- Drives a bronze wheel that swings the outer link of a robot arm. The joint has no brake and must stay put without power.
- Datum: the point on this part's axis nearest the wheel's; z away from the motor, mm.
- Wheel: 28 teeth, module 1.5, right-handed, 12 wide, axis 30 away, cut for a single start of 18 pitch diameter.
- Motor: 4 mm shaft with a flat, ending at z -10; 1.7 N m, 150 rpm.
- Bearings: 10 x 19 x 5 at z -26 to -21, radial only; 8 x 22 x 11 double-row at z 19 to 30, for thrust both ways.
- Room: 22 bore up to z 13, then 19; past the thrust bearing, a cap with a 17.5 bore up to z 38.5. It is fitted from the motor's end, past the wheel.
- 21 N m peak at the wheel, which is 1,000 N along this axis, either way.
- Greased and sealed in. 400 a year.

To hold the link unpowered, the thread has to lock itself. One start of module 1.5 on 18 mm gives a lead angle of 4.8 degrees, which locks with friction above 0.078 on flanks of 20 degrees. Greased steel on bronze has about 0.1 at rest, so the link stays put. Shaking can take that below 0.078 and let the link creep, so it must be laid down or propped before the robot is carried in a vehicle.

The flanks slide under load on bronze, so I turn the worm from 42CrMo4, then harden and polish it. The thread is 22 mm long and 21 mm over its tips, to pass the 22 mm bore.

Thrust goes to one bearing. A shoulder from 11 to 8 mm pushes on its ring one way, and an M6 nut on the nose pulls it the other. The 8 mm journal is 10.7 mm long, shorter than the 11 mm ring, so the nut clamps the ring. At the 4.6 mm neck behind the thread, 1,000 N adds 60 MPa.

The foot has a 10 mm journal and a 4.02 mm bore, 17.5 mm deep, for the motor's shaft. The shaft is bonded in with retaining compound: some 150 mm2 at 10 MPa and 2 mm radius hold 3 N m, against the motor's 1.7. An M3 set screw bears on the flat as a backup; alone it would hold barely 1.7 N m. If both slipped, the motor could no longer move the link, but the thread would still hold it.

The part in build123d (millimetres):

```python
"""Elbow worm. An M6 nut holds its nose in the bearing that takes its thrust both ways."""

from math import pi, radians, tan
from typing import NamedTuple
from build123d import *

WORM_MODULE = 1.5
WORM_D = 18
WORM_HALF = 11
WORM_LEAD = pi * WORM_MODULE
HAND_DRUM = 30
THRUST_BEARING = (8, 22, 11)
WORM_SCREW_Z = -15
WORM_MOTOR_Y = 32


class Gearmotor(NamedTuple):
    """Face at z = 0, body below it, shaft above."""
    d: float
    length: float
    pilot: tuple
    shaft: tuple
    pcd: float
    screws: int
    screw: float


SMALL_MOTOR = Gearmotor(22, 58, (8, 1), (4, 22), 14, 3, 2)
HIGH = (Align.CENTER, Align.CENTER, Align.MAX)


def seats(normal, at, points=((0, 0),)):
    """Places on the face that looks along normal ("+x" ... "-z"); points are the two other coordinates, and z points out of the face."""
    axis = "xyz".index(normal[1])
    turn = {"+x": (0, 90, 0), "-x": (0, -90, 0), "+y": (-90, 0, 0), "-y": (90, 0, 0), "+z": (0, 0, 0), "-z": (180, 0, 0)}[normal]
    return [Location((*p[:axis], at, *p[axis:]), turn) for p in points]


def outline(points, plane=Plane.XY):
    """A polygon; a third number rounds that corner, or chamfers it if negative."""
    with BuildSketch(plane) as sketch:
        Polygon(*[p[:2] for p in points], align=None)
        for x, y, size in (p for p in points if len(p) > 2):
            corner = sketch.vertices().sort_by_distance((x, y, 0))[0]
            fillet(corner, size) if size > 0 else chamfer(corner, -size)
    return sketch.sketch


def turned(*points, mode=Mode.ADD):
    """Revolves (diameter, z) points about Z."""
    revolve(outline([(p[0] / 2, *p[1:]) for p in points], Plane.XZ), Axis.Z, mode=mode)


def drill(where, d, depth, lead=0):
    with Locations(*where):
        Cylinder(d / 2, depth, align=HIGH, mode=Mode.SUBTRACT)
        if lead:
            Cone(d / 2, d / 2 + lead, lead, align=HIGH, mode=Mode.SUBTRACT)


WORM_FOOT = 6 - WORM_MOTOR_Y


def threaded_worm(*nose):
    """Hardened and polished."""
    tip, root, flank, foot = WORM_D + 2 * WORM_MODULE, WORM_D - 2.5 * WORM_MODULE, tan(radians(20)), WORM_FOOT
    with BuildPart() as worm:
        turned(*nose, (tip, WORM_HALF), (tip, -WORM_HALF), (11.5, -WORM_HALF), (11.5, foot + 5), (10, foot + 5), (10, foot, -0.4), (0, foot))
        gap = lambda d: WORM_LEAD / 4 + (d - WORM_D) / 2 * flank
        section = outline([(root / 2, -gap(root)), (tip / 2 + 0.3, -gap(tip + 0.6)), (tip / 2 + 0.3, gap(tip + 0.6)), (root / 2, gap(root))], Plane.XZ)
        groove = sweep(section, Edge.make_helix(WORM_LEAD, WORM_LEAD, WORM_D / 2), is_frenet=True, mode=Mode.PRIVATE)
        for k in range(-3, 3):
            add(Pos(0, 0, k * WORM_LEAD) * groove, mode=Mode.SUBTRACT)
        drill(seats("-z", foot), SMALL_MOTOR.shaft[0] + 0.02, 17.5)
        drill(seats("+x", 5.75, [(0, WORM_SCREW_Z)]), 3, 5.75)
    return worm.part


d, _, width = THRUST_BEARING
seat, end = HAND_DRUM - width, HAND_DRUM - 0.3

result = threaded_worm((0, end + 8), (6, end + 8, -0.6), (6, end + 1.6), (4.6, end + 1.6), (4.6, end), (d, end, -0.4), (d, seat), (11, seat), (11, WORM_HALF))
```
